A hand crank charges a breaker's springs through a worm and wheel. The housing bolts to a steel partition, carries both shafts and keeps their grease in. Datum: the wheel shaft's axis and the partition's face.

- Wheel: 40.5 over its teeth; hub 21 long, its middle 17 from the partition. Shaft 16, in bushes 22 outside and 6 long. One bush may sit in a separate plug.
- Worm: axis 28 above the datum and 17 from the partition, square to the shaft, pointing to the front. 21.5 over the thread; front bush 24 by 12, rear bush 14 by 8. It goes in from the front.
- A sprocket's hub turns 35.3 from the partition.
- Three M6 screws come through the partition at (−24, −26), (24, −26) and (22, 42), rearward and up.
- Loads: 15 N m on the wheel, hence 800 N along the worm; 730 N of chain pull beside the sprocket's hub.
- 3,000 a year.

Both axes must hold their distance of 28 mm, so one solid block carries them. Extruded 6061-T6 bar, sawn and milled in two set-ups, needs no mould and is stiff enough at 35 x 64 x 85 mm. The 35 leaves 0.3 mm to the sprocket's hub.

From the partition's side comes a room of 42 mm, 27.7 deep. It clears the wheel's teeth by 0.75 and leaves a 7.3 mm wall with a 22 mm seat for one bush. The open side takes the plug with the other.

The worm's bore steps down from the front, 24, 22.5 and 14 mm, so that worm and bushes all enter from there. The middle step clears the thread by 0.5. Bore and room overlap by 4.25 mm, and there the teeth mesh. The bore ends 3 mm before the back, which keeps the grease in.

The M6 threads are 12 deep, two diameters, as aluminium asks. They lie clear of both cavities.

CAD program (build123d, mm):

```python
"""Worm box. It is packed with EP grease. The drive shaft is the origin, and z = 0 the worm's plane."""

import math
from build123d import *

OUTER_X = 177
DRIVE = (44, 132)
WORM_X, WORM_Z = 160, 160
WORM_BOX_X, WORM_BOX_Y, WORM_BOX_Z = 142, (12, 76), (96, 181)
WORM_BOX_SCREWS = [(20, 106), (68, 106), (66, 174)]
PITCHES = {3: 0.5, 4: 0.7, 5: 0.8, 6: 1, 8: 1.25, 10: 1.5, 12: 1.75}
UP = (Align.CENTER, Align.CENTER, Align.MIN)
RIGHT = (1, 0, 0)
BACK = (0, 1, 0)
UNDER = (0, 0, -1)
O = (0, 0)


def aim(at, way):
    return Plane(at, x_dir=BACK if abs(way[0]) else RIGHT, z_dir=way).location


def outline(corners):
    """A polygon; a third number rounds that corner."""
    with BuildSketch() as sketch:
        Polygon(*[c[:2] for c in corners], align=None)
        for c in corners:
            if len(c) > 2:
                fillet(sketch.vertices().sort_by_distance((c[0], c[1], 0))[0], c[2])
    return sketch.sketch


def boss(d, z, *spots, mode=Mode.ADD):
    """Cylinders between two heights."""
    with Locations(*[(*p, z[0]) for p in spots or [O]]):
        Cylinder(d / 2, z[1] - z[0], align=UP, mode=mode)


def holes(d, *spots, z=(-700, 700)):
    boss(d, z, *spots, mode=Mode.SUBTRACT)


def drill(d, depth, way, *places):
    with Locations(*[aim(at, way) for at in places]):
        Cylinder(d / 2, depth, align=UP, mode=Mode.SUBTRACT)


def blind_hole(d, depth, way, *places, point=140):
    """Ends in the drill's point."""
    drill(d, depth, way, *places)
    with Locations(*[aim(at, way) * Pos(0, 0, depth) for at in places]):
        Cone(d / 2, 0, d / 2 / math.tan(math.radians(point / 2)), align=UP, mode=Mode.SUBTRACT)


def tap(d, depth, way, *places):
    """Blind threads; the core drill goes two pitches deeper."""
    blind_hole(round(d - PITCHES[d], 1), depth + 2 * PITCHES[d], way, *places)
    drill(d, depth, way, *places)


DRIVE_SEAT = 22
TAIL_SEAT = 14
CLUTCH_L = 16
CLUTCH_BUSH_L = 2.5
WHEEL_HUB = (32, CLUTCH_L / 2 + CLUTCH_BUSH_L)  # diameter, half width
WHEEL_ROOM = (42, WHEEL_HUB[1] + 0.2)

y, z = [v - DRIVE[0] for v in WORM_BOX_Y], [v - DRIVE[1] for v in WORM_BOX_Z]
worm, face = (y[0], WORM_Z - DRIVE[1], 0), OUTER_X - WORM_X
with BuildPart() as box:
    extrude(Plane.XY.offset(WORM_BOX_X - WORM_X) * outline([(y[0], z[0], 3), (y[1], z[0], 3), (y[1], z[1], 3), (y[0], z[1], 3)]), OUTER_X - WORM_BOX_X)
    holes(DRIVE_SEAT)
    holes(WHEEL_ROOM[0], z=(-WHEEL_ROOM[1], face))
    for d, depth in ((24, 13), (22.5, 51), (TAIL_SEAT, 61)):
        drill(d, depth, RIGHT, worm)
    tap(6, 12, UNDER, *[(v - DRIVE[0], w - DRIVE[1], face) for v, w in WORM_BOX_SCREWS])

result = box.part
```
